A slit copper socket in a solar connector needs help to grip its 4 mm pin. Design the spring that presses its four beams inward, with about 5 N on each when the pin is in.

Measured back from the socket's front end, the beams offer a round seat from 0 to 4.2 mm, ending at a shoulder. The seat is 4.6 mm across before the spring goes on, and 4.55 mm with the pin in place. Without a pin the beams should close until their mouth is 3.7 mm, which brings the middle of the seat to about 4.3 mm. The surrounding plastic chamber is 5.1 mm across, and its lip stands 0.8 mm in front of the socket.

The spring goes on from the front and is never serviced. It carries no current, but it sits next to a contact at 15 A, in damp air. We use 50,000 a year.

There is only 5.1 - 4.55 = 0.55 mm of diameter between the mated beams and the chamber. That rules out a coil of round wire of any useful strength and leaves a thin band. Strip 0.2 mm thick makes the spring 4.95 mm across when mated. At 0.3 mm it would be 5.15 mm and jam.

The band is a C of 320 degrees, 4 mm wide, which fills the 4.2 mm seat and reaches all four beams. The gap lets it open over the beams. Curled to 4.2 mm inside when free, it is still under tension on the closed beams at about 4.3 mm, and tightens as the pin opens them.

Stainless spring steel 301 bears the high bending stress, which I estimate at 0.8 GPa when mated, and does not rust. Strip of the finished width is sheared and curled, so there is almost no waste. The shoulder and the chamber's lip keep the spring in place.

The model, in build123d:

```python
"""Contact spring. As it sits on the closed beams, with its gap upward.

x runs forward from the seat's shoulder, 4.2 mm behind the socket's front end.
"""

from build123d import *

BASE_L = 12
NOSE_L = 22.5
SOCKET_BACK = 4
SOCKET_BORE_D = 4.05
SOCKET_LEAD_L = 0.3
BEAM_L = 10.5
BEAM_TIP_D = 4.6
BEAM_TIP_L = 4.2
SOCKET_MOUTH_D = 3.7  # as the spring closes the beams; the pin opens them straight again
SPRING_L = 4
SPRING_T = 0.2
SPRING_ARC = 320
NOSE_END = BASE_L + NOSE_L
SOCKET_END = NOSE_END - SOCKET_BACK
BEAM_ROOT = SOCKET_END - BEAM_L
SPRING_AT = SOCKET_END - BEAM_TIP_L
CLOSING = (SOCKET_BORE_D - SOCKET_MOUTH_D) / (BEAM_L - SOCKET_LEAD_L)  # diameter that the beams lose in each mm
SPRING_D = BEAM_TIP_D - CLOSING * (SPRING_AT + SPRING_L / 2 - BEAM_ROOT)

with BuildPart() as spring:
    with BuildSketch(Plane.XZ.rotated((-SPRING_ARC / 2, 0, 0))):
        with Locations((0, -SPRING_D / 2)):
            Rectangle(SPRING_L, SPRING_T, align=(Align.MIN, Align.MAX))
    revolve(axis=Axis.X, revolution_arc=SPRING_ARC)

result = spring.part
```
